One block must line up motor, coupling and wheel bearings, and slide up and down on two posts as the wheel's suspension. Four per robot, 80 a year.

x runs from the robot's centre along the axle; the axle is at z = 60.
- Motor face at x = 133: pilot 32 x 3 mm, four M4 on a 45 mm circle. An encoder with a 32 x 4.5 mm spigot faces it from x = 141, under the same screws, which are driven from the wheel side. The encoder's flange is 42 mm square.
- Coupling 30 mm in diameter, x = 145.5 to 180.5; its clamp screws are reached from above.
- Two bearings 15 x 32 x 9 from x = 186 and 207, held endways. A collar on their shaft keeps them 12 mm apart.
- Posts at x = 201, y = ±35. On each run two ball bushes, 19 x 30 mm, 6 mm apart.
- Floor plate at z = 17, with 3 mm kept free above it. Bump buffer with an M4 stud on top. The wheel housing is at z = 105; stops and 5 mm of travel need 17 mm below it. A cover on the housing, between block and wheel, begins at x = 221.

Load: 400 N upward at x = 255.5, with blows near 1 kN.

Alignment decides this part. One 32 mm bore, H7, runs from end to end and takes motor pilot, encoder spigot and both bearings, so they share an axis. It is milled from 6061.

The body stands from z = 20 to 88. Between x = 141 and 182 it is open above z = 38 for the coupling, its key and the encoder's flange, which reaches down to z = 39. The 8 mm wall left at the motor end holds pilot and spigot, 7.5 mm together. Four 8 mm holes through the bearing end let the motor screws and their driver pass.

Circlip grooves on either side hold the bearings with 0.4 mm of play as drawn. Each bearing may be 0.12 mm narrower and each circlip 0.06 mm thinner, which alone can make it 0.76 mm. At 400 N the outer bearing carries 400 × 65 / 21 = 1,240 N. A blow of 1 kN puts 3,100 N on it, 9% over the 2,850 N static rating of a 6002, and can dent its races slightly; a bearing that runs rough must be changed.

Two ears hold the bush seats, 19.02 mm and 66 mm deep from the top, each ending on a 2 mm lip. With bush centres 36 mm apart, the load puts 400 × 54.5 / (2 × 36) = 303 N on each bush, and a blow of 1 kN puts 757 N on it. A pocket 14 mm deep in the underside saves weight.

The part in CadQuery (millimetres):

```python
"""Drive bracket. One bore, H7, takes both wheel bearings, the encoder's spigot and the motor's pilot."""

import math
import cadquery as cq

CLEAR = {3: 3.4, 4: 4.5, 5: 5.5}
CHAMFER = 0.5
WHEEL_R = 60
BEARING_D = 32
BEARING_W = 9
BEARINGS_AT = (186, 207)
BEARING_END = BEARINGS_AT[1] + BEARING_W
CLIP_GROOVE_D = 33.7
CLIP_GROOVE_W = 1.3
END_PLAY = 0.2
GROOVES_AT = (BEARINGS_AT[0] - END_PLAY - CLIP_GROOVE_W, BEARING_END)
MOTOR_AT, GAP_FROM, GAP_TO, DRIVE_END = 133, 141, 182, 220
TOWER, DRIVE_LOW, DRIVE_HIGH, GAP_FLOOR = 24, 20, 88, 38
EAR_SIDE, EAR_L, EAR_R, NECK_R = 48.5, 19, 12, 10.5
POCKET_L, POCKET_W, POCKET_DEPTH, POCKET_R = 76, 38, 14, 7
ACCESS_D = 8
GUIDE_AT = (GAP_TO + DRIVE_END) / 2
GUIDE_Y = 35
GUIDES = [(GUIDE_AT, side * GUIDE_Y) for side in (-1, 1)]
BUSH_D, BUSH_L, BUSH_GAP, BUSH_LIP_D = 19, 30, 6, 12  # stroke ball bushes ST10B, whose cages allow 8 mm of travel
BUSH_SEAT, BUSH_DEPTH = BUSH_D + 0.02, 2 * BUSH_L + BUSH_GAP
MOTOR_PCD = 45
MOTOR_SCREW = MOTOR_PCD / 2 * math.sqrt(0.5)


def mirrored(half):
    """An outline from its half at +y."""
    return half + [(x, -y) for x, y in reversed(half)]


def turned(*profile):
    """A round body about z, from its (radius, z) corners."""
    return cq.Workplane("XZ").polyline(profile).close().revolve(360, (0, 0), (0, 1))


def across(x):
    """A workplane square to the axle, centred on it."""
    return cq.Workplane("YZ", origin=(x, 0, WHEEL_R))


ear = [(GUIDE_AT + side * EAR_L / 2, EAR_SIDE) for side in (1, -1)]
bracket = (
    cq.Workplane("XY", origin=(0, 0, DRIVE_LOW))
    .polyline(mirrored([(DRIVE_END, TOWER), *ear, (GAP_TO, TOWER), (MOTOR_AT, TOWER)]))
    .close()
    .extrude(DRIVE_HIGH - DRIVE_LOW)
)
bracket = bracket.edges("|Z").edges(">Y or <Y").fillet(EAR_R)
bracket = (
    bracket.edges("|Z")
    .edges(cq.selectors.BoxSelector((GAP_TO - 0.1, -EAR_SIDE, DRIVE_LOW), (GAP_TO + 0.1, EAR_SIDE, DRIVE_HIGH)))
    .fillet(NECK_R)
)

# room for the coupling
bracket = bracket.cut(
    cq.Workplane("XY", origin=(GAP_FROM, 0, GAP_FLOOR))
    .box(GAP_TO - GAP_FROM, 2 * EAR_SIDE, WHEEL_R, centered=(False, True, False))
)
bracket = bracket.cut(
    cq.Workplane("XY", origin=((MOTOR_AT + DRIVE_END) / 2, 0, DRIVE_LOW))
    .rect(POCKET_L, POCKET_W)
    .extrude(POCKET_DEPTH)
    .edges("|Z")
    .fillet(POCKET_R)
)

# seats for the ball bushes, G7
seat, lip = BUSH_SEAT / 2, BUSH_LIP_D / 2
bush_seat = turned((0, 0), (seat + CHAMFER, 0), (seat, -CHAMFER), (seat, -BUSH_DEPTH), (lip, -BUSH_DEPTH), (lip, -DRIVE_HIGH), (0, -DRIVE_HIGH))
for u, v in GUIDES:
    bracket = bracket.cut(bush_seat.translate((u, v, DRIVE_HIGH)))

# M4, for the buffer
bracket = bracket.cut(cq.Workplane("XY", origin=(GUIDE_AT, 0, WHEEL_R)).circle(2).extrude(DRIVE_HIGH - WHEEL_R))

bore = BEARING_D / 2
bracket = bracket.cut(
    turned((0, MOTOR_AT), (bore + CHAMFER, MOTOR_AT), (bore, MOTOR_AT + CHAMFER), (bore, DRIVE_END - CHAMFER), (bore + CHAMFER, DRIVE_END), (0, DRIVE_END))
    .rotate((0, 0, 0), (0, 1, 0), 90)
    .translate((0, 0, WHEEL_R))
)
for u in GROOVES_AT:
    bracket = bracket.cut(across(u).circle(CLIP_GROOVE_D / 2).extrude(CLIP_GROOVE_W))

# the motor's screws and their driver go through here
screws = across(MOTOR_AT).rarray(2 * MOTOR_SCREW, 2 * MOTOR_SCREW, 2, 2).circle(CLEAR[4] / 2).extrude(GAP_FROM - MOTOR_AT)
access = across(GAP_FROM).rarray(2 * MOTOR_SCREW, 2 * MOTOR_SCREW, 2, 2).circle(ACCESS_D / 2).extrude(DRIVE_END - GAP_FROM)
bracket = bracket.cut(screws).cut(access)

result = bracket
```
